Each control surface on a drone is swung by a pushrod under it. This lever joins the two. Take the hinge axis as datum, with x aft and z up, in mm.

- It is bonded into a slot in the nylon surface, from x 9.9 to 28.1, 2.2 wide, open below, with its floor at z 1.
- The pushrod's clevis has jaws 2.1 apart and a 2 mm pin, and must turn freely. Its cheeks reach 3 around the pin.
- The pin sits at x 3: at z -24 on four surfaces and at z -28 on the two flaps. One part should serve both.
- The flaps swing from 0 to 40° down, the other four surfaces 20° up and down. The pushrod runs forward from the pin and climbs by up to 8.5°.
- Hinge moment: 3 N·m, either way.
- Six per aircraft, 180 a year.

Slot and clevis both call for a flat blade 2 mm thick, so it is cut from sheet. Phenolic laminate is stiff, light and bonds well with epoxy. Stock 2 mm sheet can be about 0.2 mm over, too thick for jaws 2.1 apart, so it is measured first, and sanded down to 2.05 mm where it is thicker. Two pin holes in every blade let one part serve all six places.

3 N·m on the 24 mm hole is 125 N with the surface level. With the surface 20° up, the pushrod's line passes only 19.7 mm from the hinge, and the pull is 3000 / 19.7 = 152 N. On the 2 mm thick edge of a 2.05 mm hole that presses with 152 / (2 × 2.05) = 37 MPa. The holes are drilled, for a closer and smoother fit on the pin than a cut edge gives.

The inner hole, with its surface 20° up, is the harder case for bending too. The blade runs aslant, and the section that works hardest, just below the tab, is 12.3 mm across. The line of the 152 N passes 14 mm from the middle of that section: 152 × 14 × 6 / (2 × 12.3²) = 42 MPa. The flap's hole gives 107 × 14 × 6 / (2 × 12.3²) = 30 MPa at 0°, and less as the flap goes down and the pull swings into line with the blade. Cotton phenolic breaks at about 100 MPa. But the section begins at the inner corner at x 10, z -10, which could double the stress there, to 84 MPa, if it were left sharp. It is rounded to 2 mm, and then raises the stress about 1.6 times at most, to 42 × 1.6 = 67 MPa. The blade is therefore broad at the surface and tapers to the pins. The tab fills the slot's 18 mm length, and the three lowest corners are rounded to 3.5 mm.

The part in CadQuery (millimetres):

```python
"""Horn."""

import cadquery as cq

HORN_PINS = [(3, -24), (3, -28)]  # the flaps take the outer hole
HORN_TAB = (10, 28)
ARM_T = 2
LINK_HOLE = 2.05


def holes(spots, d):
    return cq.Workplane("XZ").pushPoints(spots).circle(d / 2).extrude(ARM_T, both=True)


x, z = HORN_PINS[-1]
piece = (
    cq.Workplane("XZ")
    .polyline([(HORN_TAB[0], 1), (HORN_TAB[0], -10), (x - 4, z + 6), (x - 4, z - 4), (x + 3, z - 4), (HORN_TAB[1], -9), (HORN_TAB[1], 1)])
    .close()
    .extrude(ARM_T / 2, both=True)
)
piece = piece.edges("|Y").filter(lambda e: e.Center().z < z + 7).fillet(3.5)
piece = (
    piece.edges("|Y")
    .edges(cq.selectors.NearestToPointSelector((HORN_TAB[0], 0, -10)))
    .fillet(2)  # the inner corner, where the blade works hardest
)
piece = piece.cut(holes(HORN_PINS, LINK_HOLE))

result = piece
```
